Fixed foot of a floor-mounted welding robot. Origin: floor, on the turning axis; x forward, y left, z up, mm.
- Floor: M16 bolts at (±150, ±150)
- Reducer's fixed output: 170 diameter, face z 62; nine M12 on a 130 circle, in threes 24° apart about 0°, 120°, 240°
- Turning parts: 270 diameter above z 70, 434 above z 158; dog outside radius 196 above z 144
- Cable tube, from below: 80 diameter; flange 110, face z 46; four M5 on a 100 circle at 45°
- Cable bundle: 38 thick, from rear to tube
- Connector plate: x −322, y ±120, z 10–194; M5 at y ±113, z 24, 102, 180
- Battery lid: z 194; M5 at x −304, −252, y ±92; the board under it is 110 × 40, its length along y
- Earth lead: M6 screw in the connector room, x −249, y −85, z 100
- Used grease: from under the reducer, inside an O-ring of 106 bore and 2 cord, out to a taper plug M10 × 1 in the drum's side
- Zero gauge: 6 mm pin, from the left at x 0, z 144
- Stop: foot 184 × 20 at x −211, z 78; M10 at y ±80; enters from the left
- Load: 3,300 N m tilting, 2,430 N m turning
- 600 a year

The base joins a round bearing seat, a square bolt pattern and a cable room at the rear. A sand casting makes these in one piece, and 600 a year pays for patterns and cores. Cast iron is stiff and cheap, and weight on the floor does no harm.

The reducer stands on a deck 18 mm thick under its screws. Eight ribs, 12 thick, carry the tilt from there into the drum wall. They leave the rear free, where the cables come in. Tilting over a corner, the worst case, pulls one anchor bolt with 3,300 / 0.424 = 7.8 kN, light work for M16.

The drum is cut back above each anchor so that a socket wrench fits. The reducer's seat is milled from above, the cable tube's from below. The stop's slot is open to the left, so the stop can be drawn out with the robot standing. A window in the connector room's top admits the battery board.

CAD program (CadQuery, mm):

```python
"""Base."""

import math
import cadquery as cq

STOCK = 2.5  # left on cast faces that are machined
DRAFT = 1.25  # of the patterns, in degrees
TAPER = math.tan(math.radians(DRAFT))
PITCH = {5: 0.8, 6: 1, 10: 1.5}
CLEAR_12 = 13.5
Z_AXIS = (0, 0, 0), (0, 0, 1)


def ring(pcd, count, first=0):
    return [polar(pcd / 2, first + 360 * k / count) for k in range(count)]


def polar(r, angle):
    return r * math.cos(math.radians(angle)), r * math.sin(math.radians(angle))


def groups(pcd, first, count, step):
    """Three groups of screws, one in each post of a cycloidal reducer's carrier."""
    return [polar(pcd / 2, first + 120 * g + step * (k - (count - 1) / 2)) for g in range(3) for k in range(count)]


def box(u0, u1, v0, v1, r=0):
    return [(u0, v0, r), (u1, v0, r), (u1, v1, r), (u0, v1, r)]


def corners(u, v, centre=(0, 0)):
    return [(centre[0] + a * u, centre[1] + b * v) for a, b in ((-1, -1), (1, -1), (1, 1), (-1, 1))]


def point(axis, level, u=0, v=0):
    """The point at that level along the axis; u and v are the other two coordinates in the order x, y, z."""
    return cq.Vector({"X": (level, u, v), "Y": (u, level, v), "Z": (u, v, level)}[axis[-1]])


def toward(way):
    return point(way, -1 if way[0] == "-" else 1)


def spot(way, level, u=0, v=0):
    """The place at that point whose z looks along the way."""
    x_dir = (0, 1, 0) if way[-1] == "X" else (1, 0, 0)
    return cq.Location(cq.Plane(point(way, level, u, v), x_dir, toward(way)))


def rounded(points, radii):
    """A closed wire through the points, each corner with its radius."""
    bends = []
    for a, b, c, r in zip(points[-1:] + points[:-1], points, points[1:] + points[:1], radii):
        if r:
            u, v = (a - b).normalized(), (c - b).normalized()
            half = u.getAngle(v) / 2
            run = r / math.tan(half)
            bends.append((b + u * run, b + (u + v).normalized() * (r / math.sin(half) - r), b + v * run))
        else:
            bends.append((b, b, b))
    edges = []
    for bend, after, r in zip(bends, bends[1:] + bends[:1], radii):
        if r:
            edges.append(cq.Edge.makeThreePointArc(*bend))
        if (after[0] - bend[2]).Length > 1e-6:
            edges.append(cq.Edge.makeLine(bend[2], after[0]))
    return cq.Wire.assembleEdges(edges)


def sketch(axis, level, outline):
    """A wire across the axis from corners (u, v) or (u, v, radius)."""
    return rounded([point(axis, level, *p[:2]) for p in outline], [(*p, 0)[2] for p in outline])


def slab(axis, start, end, outline):
    """Extrudes an outline from start to end."""
    return cq.Workplane(obj=cq.Solid.extrudeLinear(sketch(axis, start, outline), [], point(axis, end - start)))


def grown(outline, by):
    """The outline with each side moved outward by so much."""
    points, out = [cq.Vector(p[0], p[1], 0) for p in outline], []
    sense = math.copysign(1, sum(a.cross(b).z for a, b in zip(points, points[1:] + points[:1])))
    for a, b, c, p in zip(points[-1:] + points[:-1], points, points[1:] + points[:1], outline):
        u, v, r = (b - a).normalized(), (c - b).normalized(), (*p, 0)[2]
        moved = b + cq.Vector(u.y + v.y, -u.x - v.x, 0) * (sense * by / (1 + u.dot(v)))
        out.append((moved.x, moved.y, r and max(1, r + by * math.copysign(1, sense * u.cross(v).z))))
    return out


def drafted(tip, root, outline):
    """Extrudes an outline with draft: it has its sizes at the tip and widens toward the root."""
    rims = [sketch("Z", level, grown(outline, TAPER * abs(level - tip))) for level in (tip, root)]
    return cq.Workplane(obj=cq.Solid.makeLoft(rims, True))


def ridged(start, end, outline, parting=0):
    """Extrudes an outline across the parting, where it has its sizes, with draft both ways."""
    rims = [sketch("Z", level, grown(outline, -TAPER * abs(level - parting))) for level in (start, parting, end)]
    return cq.Workplane(obj=cq.Solid.makeLoft(rims, True))


def spun(profile):
    """Revolves corners (r, level) or (r, level, radius) about the z axis."""
    return cq.Workplane("XZ").newObject([sketch("Y", 0, profile)]).toPending().revolve(360, (0, 0, 0), (0, 1, 0))


def seat(floor, mouth, d, lead=0):
    """A round bore or spot face, from its floor up to its mouth; lead is the chamfer at the mouth of a fit."""
    r = d / 2
    top = [(r, mouth + math.copysign(lead, floor - mouth)), (r + lead, mouth)] if lead else [(r, mouth)]
    return spun([(0, floor), (r, floor), *top, (0, mouth)])


def o_ring_seat(way, face, bore, cord, play=0.7):
    """A recess that squeezes an O-ring by a quarter; play is its room to spread, in cords."""
    return seat(face - 0.75 * cord * toward(way).z, face, bore + (2 + play) * cord)


def holes(way, level, places, d, depth, kind="drill", through=False, pitch=None):
    """Holes from a level down. kind: drill, ream or tap."""
    if kind == "tap":
        pitch = pitch or PITCH[d]
    r = d / 2
    core = (d - {"tap": pitch, "ream": 0.2, "drill": 0}[kind]) / 2
    drilled = depth + (0 if through else {"tap": 3 * (pitch or 0), "ream": 0.6, "drill": 0}[kind])
    wide = depth if kind == "tap" else drilled
    if through:
        tip = [(0, -depth)]
    else:
        pilot = [(core, -x) for x in sorted({wide, drilled}) if core < r]
        tip = [*pilot, (0, -drilled - core * math.tan(math.radians(31)))]
    tool = spun([(0, 1), (r, 1), (r, -wide), *tip]).val()
    return cq.Workplane().newObject([tool.moved(spot(way, level, *p)) for p in places])


BUNDLE_D = 38
CLIP_T = 2


def clip_eye(d):
    """From a clip's screw to the middle of what it holds: sideways, and up from its seat."""
    return d / 2 + CLIP_T + 6.5, d / 2 + CLIP_T


FOOT, FOOT_H, DRUM_R, DRUM_TOP, BASE_WALL = 183, 26, 192, 155, 11
ANCHORS = corners(150, 150)
DECK_LOW, DECK_TOP, DECK_T = 44, 62, 20  # the J1 reducer stands on the deck
RIBS, RIB_T = (30, 60, 120, 150, -150, -120, -60, -30), 12  # under the deck, from the reducer's seat into the wall
REAR_X, REAR_Y, REAR_LOW, REAR_MID, REAR_TOP, REAR_STEP_X = -322, 120, 10, 134, 194, -231
REAR_PANEL, PANEL_Y = box(-304, -162, 30, 124, 5), 117
REAR_SCREWS = [(y, z) for y in (-113, 113) for z in (24, 102, 180)]
J1_CARRIER_D, J1_CARRIER_SCREWS = 170, groups(130, 0, 3, 24)
J1_TUBE_SCREWS = ring(100, 4, 45)
MOUTH_D = 80
MOUTH_Z = 46
MOUTH_FLANGE_D = 110
STOP_X = -211
STOP_Z = 78
STOP_T = 20
STOP_FOOT = 92
STOP_SCREWS = [(STOP_X, -80), (STOP_X, 80)]
BATTERY_AT = (-278, 0)
BATTERY_WINDOW = box(-304, -252, -62, 62, 6)
BATTERY_SCREWS = corners(26, 92, BATTERY_AT)
TUNNEL_Y, TUNNEL_Z = 68, (17, 43)  # the leads lie side by side where they pass the drum's wall
J1_DRAIN_R, J1_DRAIN_STEP, J1_DRAIN_Z, J1_DRAIN = 48, 115, 53, 60  # used grease leaves under the carrier and through the deck
BASE_CLIP_X, EARTH_X, EARTH = -120, -249, (-85, 100)
CARRIER_SEAL = 106  # bore of the O-ring on the reducer's output


def drum_r(z):
    return DRUM_R + TAPER * (DRUM_TOP - z)


def shell_base():
    """Parted at the underside of the connector box."""
    foot_y, deck, inside = REAR_Y + TAPER * (REAR_TOP - REAR_LOW), DECK_LOW + 1, DRUM_R - BASE_WALL
    foot = box(-FOOT, FOOT, -FOOT, FOOT, 42)

    drum = spun([(0, REAR_LOW), (drum_r(REAR_LOW), REAR_LOW), (DRUM_R, DRUM_TOP, 3), (0, DRUM_TOP)])
    relief = (
        cq.Workplane("XY", origin=(0, 0, -160))
        .box(20, 90, 170, centered=(False, True, False))
        .rotate((0, 0, 0), (0, 1, 0), -DRAFT)
        .translate((DRUM_R - 3, 0, DRUM_TOP))
    )
    for angle in (45, 135, 225, 315):  # room for a socket wrench beside each anchor bolt
        drum = drum.cut(relief.rotate(*Z_AXIS, angle))

    rear = slab("X", REAR_X, -130, [(-foot_y, REAR_LOW), (foot_y, REAR_LOW), (REAR_Y, REAR_TOP, 6), (-REAR_Y, REAR_TOP, 6)])
    rear = rear.cut(slab("Y", -130, 130, [(REAR_STEP_X + 1.5, REAR_MID), (-120, REAR_MID), (-120, REAR_TOP + 9), (REAR_STEP_X, REAR_TOP + 9)]))
    # where the connector box meets the drum
    base = drum.union(rear).edges(cq.selectors.BoxSelector((-185, -130, 60), (-140, 130, REAR_MID + 1))).fillet(4)

    # from the drum into the foot
    cove = (
        drum.union(cq.Workplane("XY", origin=(0, 0, REAR_LOW)).circle(1.5 * FOOT).extrude(FOOT_H - REAR_LOW))
        .edges()
        .filter(lambda e: abs(e.Center().z - FOOT_H) < 1 and e.Length() < 2 * FOOT)
        .fillet(4)
        .intersect(drafted(FOOT_H + 6, FOOT_H - 4, grown(foot, -3.5)))
    )
    base = (
        base.union(cove)
        .union(drafted(FOOT_H, REAR_LOW, foot).faces(">Z").edges().fillet(3))
        .union(drafted(-STOCK, REAR_LOW, grown(foot, TAPER * (FOOT_H - 2 * REAR_LOW - STOCK))))
        .union(ridged(-STOCK, FOOT_H - 4, box(-105, 105, -FOOT - 14, FOOT + 14, 4), parting=REAR_LOW))
        .union(ridged(-STOCK, FOOT_H - 4, box(100, FOOT + 14, -105, 105, 4), parting=REAR_LOW))
    )

    # above the deck
    base = base.cut(spun([
        (0, 170), (inside + 1, 170), (inside - 2, deck + DECK_T, 10), (100, deck + DECK_T, 3),
        (98, DECK_TOP + 4 + STOCK), (82, DECK_TOP + 4 + STOCK), (81, DECK_TOP + STOCK),
        (MOUTH_D / 2 - STOCK, DECK_TOP + STOCK), (MOUTH_D / 2 - STOCK - 1, 40), (0, 40),
    ]))
    stop = drafted(STOP_Z + STOCK, REAR_MID + 6, box(STOP_X - 15, STOP_X + 13, -STOP_FOOT - 14, REAR_Y + 20, 10))
    base = base.cut(stop.faces("<Z").edges().fillet(1.5))

    # under the deck, between the ribs
    hollow = spun([(0, -10), (inside - 2, -10), (inside - 4, deck, 10), (92, deck), (88, DECK_LOW - STOCK), (0, DECK_LOW - STOCK)])
    rib = drafted(REAR_LOW, deck + 5, box(94, DRUM_R, -RIB_T / 2, RIB_T / 2, 5))
    for angle in RIBS:
        hollow = hollow.cut(rib.rotate(*Z_AXIS, angle))
    return base.cut(hollow)


def cast_base():
    base = shell_base()
    for side in (-1, 1):
        base = base.cut(slab("Y", side * PANEL_Y, side * 130, REAR_PANEL))
    room = (
        slab("X", REAR_X - 5, REAR_STEP_X - 10, box(-106, 106, 22, REAR_TOP - 12, 8)).faces(">X").edges().fillet(6)
        .union(slab("X", -260, -190, box(-104, 104, 23, STOP_Z - 10, 8)).faces(">X").edges().fillet(6))
        .union(slab("X", -250, -150, box(-TUNNEL_Y, TUNNEL_Y, *TUNNEL_Z, 6)))
        .union(slab("Z", REAR_TOP - 20, REAR_TOP + 5, BATTERY_WINDOW))
    )
    base = base.cut(room)
    for _, y in STOP_SCREWS:
        base = base.union(slab("Z", STOP_Z - 34, STOP_Z - 5, box(STOP_X - 11, -180, y - 11, y + 11, 10)))
    boss = cq.Workplane("YZ", origin=(EARTH_X, 0, 0)).pushPoints([EARTH]).circle(9).extrude(REAR_STEP_X - 5 - EARTH_X)
    return base.union(boss)


piece = cast_base()

# foot, deck and the seats of the tube and the reducer
piece = (
    piece.cut(holes("+Z", DECK_LOW + 1 + DECK_T, ring(270, 4, 45), 8, 30, through=True))  # drain holes
    .cut(slab("Z", 0, -STOCK - 1, box(-215, 215, -215, 215, 25)))  # foot
    .cut(seat(DECK_LOW, DECK_LOW - STOCK - 1, 186))  # screw face
    .cut(seat(MOUTH_Z, DECK_LOW, MOUTH_FLANGE_D + 1))  # tube seat
    .cut(o_ring_seat("-Z", MOUTH_Z, MOUTH_D, 2))  # tube seal
    .cut(seat(DECK_TOP + 8, MOUTH_Z + 1.5, MOUTH_D, lead=0.3))  # tube bore
    .cut(holes("-Z", DECK_LOW, J1_CARRIER_SCREWS, CLEAR_12, 24, through=True))  # carrier holes
    .cut(holes("-Z", MOUTH_Z, J1_TUBE_SCREWS, 5, 8.5, "tap"))  # tube threads
    .cut(holes("-Z", DECK_LOW + 1, [(BASE_CLIP_X, clip_eye(BUNDLE_D)[0])], 6, 12, "tap"))  # clip thread
    .cut(seat(DECK_TOP + 4, DECK_TOP + 8, 210))  # deck rim
    .cut(seat(DECK_TOP, DECK_TOP + 4, J1_CARRIER_D, lead=0.5))  # carrier seat
    .cut(o_ring_seat("+Z", DECK_TOP, CARRIER_SEAL, 2, play=0.1))  # carrier seal
    .cut(holes("+Z", FOOT_H, ANCHORS, 18, FOOT_H + STOCK, through=True))  # anchor holes
)

# stop and battery lid
stop_seat = box(STOP_X - STOP_T / 2 - 1, STOP_X + STOP_T / 2 + 1, -STOP_FOOT - 11, REAR_Y + 14, 10.5)
piece = (
    piece.cut(slab("Z", STOP_Z, STOP_Z + STOCK + 1, stop_seat))
    .cut(holes("+Z", STOP_Z, STOP_SCREWS, 10, 23.5, "tap"))
    .cut(holes("+Z", REAR_TOP, BATTERY_SCREWS, 5, 13, "tap", True))
)

# grease well, grease way, inner grease way and the thread of a taper plug, which lies flush
outlet = drum_r(J1_DRAIN_Z)
for drain in (
    holes("+Z", DECK_TOP, [(J1_DRAIN_R, 0)], 7, DECK_TOP - J1_DRAIN_Z + 2),
    holes("+X", outlet, [(0, J1_DRAIN_Z)], 9, outlet - J1_DRAIN_STEP),
    holes("+X", J1_DRAIN_STEP, [(0, J1_DRAIN_Z)], 7, J1_DRAIN_STEP - J1_DRAIN_R),
    holes("+X", outlet, [(0, J1_DRAIN_Z)], 10, 10, "tap", pitch=1),
):
    piece = piece.cut(drain.rotate(*Z_AXIS, J1_DRAIN))

piece = (
    piece.cut(holes("+Y", drum_r(144), [(0, 144)], 6, 6, "ream"))  # J1 zero hole
    .cut(holes("-X", EARTH_X, [EARTH], 6, 13, "tap"))  # earth thread
    .cut(holes("-X", REAR_X, REAR_SCREWS, 5, 12, "tap"))  # plate threads
)

result = piece
```
